This sliding door closes a centrifuge's vacuum chamber. Sizes are from the chamber's axis (x right, y rearward) and the top plate's face (z).

- The mouth is 218 mm across. Around it a 4 mm O-ring, 230 mm mean diameter, stands 0.8 mm proud. Vacuum presses with 4.2 kN.
- Shut, the door stops at y -122. It opens 240 mm rearward, by 20 N at most.
- Rails: inner faces x ±129, track z 4. Four 10 mm rollers on M5 studs, at y -114 and 139, carry the door 2 mm above the plate. Guide pins, 3 mm, stand at y 12.
- Shut, the rollers rest on four 9 N/mm springs; the door's weight must sink it 1.2 mm on to the seal.
- A flange (three M5 screws) hangs behind the plate's edge, y 146.
- A 6 mm lock pin enters 4 mm at (116, 126). The handle takes M3 screws at (±19, -105).
- A burst rotor (147 kJ) may strike it; a plate at z 18 limits its lift.
- 400 a year.

Weight is useful here. A steel plate of 256 x 269 x 11.8 mm weighs 6.4 kg, or 63 N. The springs take 4 × 9 × 1.2 = 43 N and the rest presses the seal. The same door in aluminium would weigh 22 N and hang above its seal.

Vacuum stresses it little: 1.24 × 0.101 × (115 / 11.8)² = 12 MPa. I chose 42CrMo4 for the burst, which has to be tested. The door is cut from plate, ground flat underneath for the O-ring and nickel plated.

The width leaves 1 mm at each rail. Open, the front edge clears the mouth by 9 mm. The rear edge passes the top plate by 1 mm, so the flange can hang behind it.

Roller threads 7 mm above the underside give the 2 mm rolling height. Every hole is blind. The handle's threads lie inside the seal, and 4.3 mm of solid steel remains under them. The lock's hole is 7 mm wide with a 9 mm countersink, so the pin finds it.

CAD program (build123d, mm):

```python
"""Door."""

from collections import namedtuple
from build123d import *

DOOR_W = 256
DOOR_Y = (-122, 147)
DOOR_T = 11.8
ROLLER_Y = (-114, 139)
ROLLER_Z = 7
SHOE_Y = 12
SHOE_PIN_Z = 8
SKIRT_SCREWS = (-90, 0, 90)
LOCK_AT = (116, 126)
LOCK_PIN = 6
LOCK_THROW = 7
HANDLE_Y = -105
HANDLE_SCREW_X = 19
DOWEL_FIT = 0.02
DOWN = (0, 0, -1)
FORE = (0, -1, 0)
ON = (Align.CENTER, Align.CENTER, Align.MIN)
Holes = namedtuple("Holes", "at along d depth tap ream sink", defaults=(0, False, 0))  # tap: the thread's pitch; sink: the countersink's diameter


def facing(at, way):
    return Plane(at, z_dir=way).location


def block(x, y, z, mode=Mode.ADD):
    """A box from its extents."""
    with Locations((min(x), min(y), min(z))):
        Box(abs(x[1] - x[0]), abs(y[1] - y[0]), abs(z[1] - z[0]), align=Align.MIN, mode=mode)


def level(points, z):
    return [(x, y, z) for x, y in points]


def drill(*groups):
    """Drilled holes; a tapped one is plain at its major diameter, over a pilot three pitches deeper."""
    for h in groups:
        with Locations(*[facing(at, h.along) for at in h.at]):
            Cylinder(h.d / 2, h.depth, align=ON, mode=Mode.SUBTRACT)
            if h.tap:
                Cylinder((h.d - h.tap) / 2, h.depth + 3 * h.tap, align=ON, mode=Mode.SUBTRACT)
            if h.sink:
                Cone(h.sink / 2, 0, h.sink / 2, align=ON, mode=Mode.SUBTRACT)


HANDLE_SCREWS = [(x, HANDLE_Y) for x in (-HANDLE_SCREW_X, HANDLE_SCREW_X)]
DOOR_HOLES = [*[Holes([(side * DOOR_W / 2, y, ROLLER_Z) for y in ROLLER_Y], (-side, 0, 0), 5, 9, 0.8) for side in (-1, 1)],
              *[Holes([(side * DOOR_W / 2, SHOE_Y, SHOE_PIN_Z)], (-side, 0, 0), 3 - DOWEL_FIT, 9, ream=True) for side in (-1, 1)],
              Holes([(x, DOOR_Y[1], 6) for x in SKIRT_SCREWS], FORE, 5, 10, 0.8), Holes(level(HANDLE_SCREWS, DOOR_T), DOWN, 3, 6, 0.5),
              Holes(level([LOCK_AT], DOOR_T), DOWN, LOCK_PIN + 1, LOCK_THROW, sink=LOCK_PIN + 3)]

with BuildPart() as p:
    block((-DOOR_W / 2, DOOR_W / 2), DOOR_Y, (0, DOOR_T))
    fillet(edges().filter_by(Axis.Z), 2)
    drill(*DOOR_HOLES)

result = p.part
```
